People walking behind a serving robot should see from a glowing line whether it is on. Design the light's cover.

- Opening in the head's rear wall: 162 mm long, 9 mm high, with round ends. It bows upward, its middle 3.5 mm above its ends.
- Datum: the wall's outer face, flat here and leaning 14° from vertical. The wall is 2.5 mm thick.
- A row of nine cyan LEDs shines to the rear, about 28 mm inside the wall. Single points of light should not show.
- The opening is cut straight along the robot's length, not square to the leaning wall.
- The cover goes in from inside, must sit flush outside and cannot be pushed in by a finger once fixed.
- Wiped daily with mild cleaner.
- Quantity: 2,000 a year.

The cover must scatter light and fill a curved, slanting opening, so I mould it in opal PC. The opal material blends the nine LEDs into one line.

The front part follows the opening with 0.15 mm of gap all round and ends flush with the wall. Its sides run along the robot's length, like the cut in the wall, although its face leans by 14°. It can therefore slide straight in from inside.

Behind the wall a second layer, 1.3 mm thick and 12 mm high, runs about 8.5 mm past each end of the opening and laps the wall by 1.5 mm above and below it. This border stops the lens at the right depth and gives the glue its area, out of sight.

The layer is glued along its long edges as well as at its ends, or a finger could push the lens in. Held at the ends alone, by a layer 6 mm high, the lens would be a PC bar 162 mm long (E = 2,300 MPa, I about 35 mm⁴). Even with both ends rigidly clamped, 10 N on the middle would bend it in by 10 × 162³ / (192 × 2,300 × 35) = 2.8 mm, more than the wall's thickness. Glued along both edges, it spans only the opening's 9 mm. Even if just 15 mm of each edge, a fingertip's width, took the 10 N, the glue would carry 10 / (2 × 15 × 1.5) = 0.22 MPa, where a glue for PC holds several MPa.

The wall has 2 mm of room above and below the opening on the inside. Below the opening's ends its flat stops after 1.1 mm, but the rounding that follows lifts the layer's lower corners by less than 0.1 mm, which the glue fills.

The mould's gate sits on one of the hidden ends, so no mark shows in the lit area.

The model, in CadQuery:

```python
"""Rear lens, drawn at its place in the robot: x to the right, y forward from the drive wheels' axles, z up from the floor."""

import math
import cadquery as cq

PILLAR_Y = -38
PILLAR_DEPTH = 92
PILLAR_REAR = PILLAR_Y - PILLAR_DEPTH / 2
WALL = 2.5
BROW = ((PILLAR_REAR, 1158, 90), (-156, 1212, 24))  # where the head's rear edge sweeps back: y, z, radius
BROW_LEAN = 14
PANEL_Y = -150
LENS_W, LENS_H, LENS_Z, LENS_SAG = 162, 9, 1230, 3.5
RIGHT = (1, 0, 0)


def polar(length, angle):
    return length * math.cos(math.radians(angle)), length * math.sin(math.radians(angle))


def across(y):
    """The plane at y with the product's x and z as its axes; it looks to the rear."""
    return cq.Workplane("XZ", origin=(0, y, 0))


def lens_outline(plane, grow=0, longer=0):
    half = LENS_W / 2 - LENS_H / 2
    radius = half**2 / (2 * LENS_SAG)
    angle = math.degrees((half + longer) / radius)
    top = radius + LENS_H / 2 + grow
    bottom = radius - LENS_H / 2 - grow
    centre_z = LENS_Z - radius

    def at(r, a):
        x, z = polar(r, 90 - a)
        return x, centre_z + z

    return (
        plane.moveTo(*at(top, -angle))
        .threePointArc(at(top, 0), at(top, angle))
        .tangentArcPoint(at(bottom, angle), relative=False)
        .threePointArc(at(bottom, 0), at(bottom, -angle))
        .tangentArcPoint(at(top, -angle), relative=False)
        .close()
    )


def brow_plane(depth=0):
    """On the outer face of the head's rear wall, where it is flat and carries the light, looking in."""
    plane = cq.Plane(origin=(0, *BROW[1][:2]), xDir=RIGHT, normal=(0, *polar(1, BROW_LEAN)))
    return cq.Workplane(plane).workplane(offset=depth)


def lens_layer(grow, longer, outer, inner):
    layer = brow_plane(outer).rect(200, 100).extrude(inner - outer)
    return lens_outline(across(PANEL_Y + 5), grow, longer).extrude(25).intersect(layer)


result = lens_layer(-0.15, 0, 0, WALL + 0.5).union(
    lens_layer(1.5, 7, WALL, WALL + 1.3)  # its border is glued behind the wall, all round
)
```
